A radio receiver board rides above one arm of a drone on two equal bars, each giving it two of its four M3 holes. Put the origin on the arm's axis below the board's centre, with x along the arm: this bar rests on a clamp 15 mm above the axis, whose M3 screws come up at (16, ±16) mm and end 10 mm above the seat, and it must offer board holes at (31.8, 0) and (0, 31.8) mm. The second bar is the same part turned half round, so the two mustn't collide. The board weighs a few tens of grams and sits on spacers; make 2,000 bars a year.

Four points have to be joined, and almost no load acts on them. Two straight strips do it: one from the first clamp screw to the board hole over the arm, the other from there back over the second clamp screw to the far board hole. They meet at a right angle, and the bar stays clear of its twin.

I rout it from 2 mm 7075-T6, with strips 6 mm wide. The clamp screws need threads, so press nuts go into reamed 4.4 mm holes with ears of 4.5 mm radius. The board's holes are 3.4 mm in pads of 4 mm radius. They stand at 32 mm rather than 31.8, which the 0.4 mm of clearance on an M3 screw takes up.

The part in OpenSCAD (millimetres):

```openscad
// Receiver bar. An angle that crosses the boom on one clamp and gives the board two of its four holes.
// Here z = 0 is the bar's underside, on the clamp's seat, 15 mm above the arm's axis.

$fn = 96;
eps = 0.01;

PLATE_T = 2;  // the bar's thickness
SCREW_HOLE = 3.4;
NUT_HOLE = 4.4;
PAD_R = 4;  // plate left round a screw
EAR_R = 4.5;  // round a press nut in an ear
CORNER_R = 1.2;  // least inside corner, for a 2 mm router bit
CLAMP_PITCH = 32;
RECEIVER_PITCH = 32;
RECEIVER_BAR = 6;

// Where the screws of clamps at these places along a boom stand.
function clamp_screws(stations) =
    [for (x = stations, side = [-1, 1]) [x, side * CLAMP_PITCH / 2]];

RECEIVER_SCREWS = clamp_screws([RECEIVER_PITCH / 2]);

start = RECEIVER_SCREWS[0];
middle = RECEIVER_SCREWS[1];
knee = [RECEIVER_PITCH, 0];
tip = middle * 2 - knee;

module slot(from, to, width) {
    hull()
        for (at = [from, to])
            translate(at) circle(d = width);
}

module plan() {
    offset(r = -CORNER_R) offset(delta = CORNER_R) {
        slot(start, knee, RECEIVER_BAR);
        slot(tip, knee, RECEIVER_BAR);
        for (at = [start, middle])
            translate(at) circle(EAR_R);
        for (at = [knee, tip])
            translate(at) circle(PAD_R);
    }
}

module hole(d) {
    translate([0, 0, -eps]) cylinder(d = d, h = PLATE_T + 2 * eps);
}

module bar() {
    difference() {
        linear_extrude(PLATE_T) plan();
        for (at = [start, middle])
            translate(at) hole(NUT_HOLE);
        for (at = [knee, tip])
            translate(at) hole(SCREW_HOLE);
    }
}

bar();
```
